Each road wheel of a tracked robot hangs on a swinging arm. This piece is the arm's pivot barrel; we need 480 a year.

Datum is the barrel's middle. A fixed 20 mm pin runs through it. At each end sit a bronze bush, 26 mm outside and 25 mm long, and outside that a 26 × 4 mm lip seal. Grease leaves the pin 33 mm from the middle and must reach both bushes.

Two 5 mm steel side plates with 32.3 mm holes belong to the arm. Their inner faces are 126 mm apart and they have to end up rigid with the barrel. Thrust washers run against the ends, 68 mm each side of the middle. The wheel's rim passes 65 mm from the pin's axis, and the coil spring that loads the arm 23 mm.

A spring leg loads the arm with up to 6.8 kN, 31 mm off the middle, which puts about 5.2 kN on the worse bush. Mud and water surround it.

Two bushes must share one axis although side plates are welded on beside them. So the barrel is turned from S355, which welds well, and its bearing seats are bored only after welding.

A 32 mm spigot, 5 mm long, at each end enters the plate's hole with 0.3 mm of play. The shoulders behind them, 126 mm apart, set the plates' distance and squareness. The spigots end flush with the plates, so the thrust washers get a flat face.

Each end is bored 26 mm for a depth of 29 mm, which takes a bush and a seal. Between the seats the bore is 23 mm. That leaves a step for the bushes and a 1.5 mm ring of grease round the pin, into which the pin's outlet opens.

With 35 mm outside there are 4.5 mm of steel over the bushes. The worse one carries 5,200 / (20 × 25) = 10.4 MPa. The spring clears the barrel by 23 − 17.5 = 5.5 mm.

The model, in FreeCAD:

```python
"""Arm tube."""

import FreeCAD as App
import Part
from FreeCAD import Vector

WHEEL_W = 122
ARM_T = 5
ARM_W = WHEEL_W + 4 + 2 * ARM_T
TUBE_D, TUBE_BORE, TUBE_SPIGOT = 35, 23, 32  # outside, bore between the bushes, spigots
BUSH_D = 26
BUSH_L = 25
PIVOT_SEAL_T = 4
CHAMFER = 0.5


def half(points):
    """Half section of a round piece, as (diameter, z) corners."""
    corners = [Vector(d / 2, 0, z) for d, z in points]
    return Part.Face(Part.makePolygon(corners + corners[:1]))


end, shoulder, seat = ARM_W / 2, ARM_W / 2 - ARM_T, ARM_W / 2 - PIVOT_SEAL_T - BUSH_L
side = [
    (TUBE_D, shoulder),
    (TUBE_SPIGOT, shoulder),
    (TUBE_SPIGOT, end - CHAMFER),
    (TUBE_SPIGOT - 2 * CHAMFER, end),
    (BUSH_D + 2 * CHAMFER, end),
    (BUSH_D, end - CHAMFER),
    (BUSH_D, seat),
    (TUBE_BORE, seat),
]
tube = half([(d, -z) for d, z in side[::-1]] + side).revolve(Vector(0, 0, 0), Vector(0, 0, 1), 360)

result = tube
Part.show(result)
```
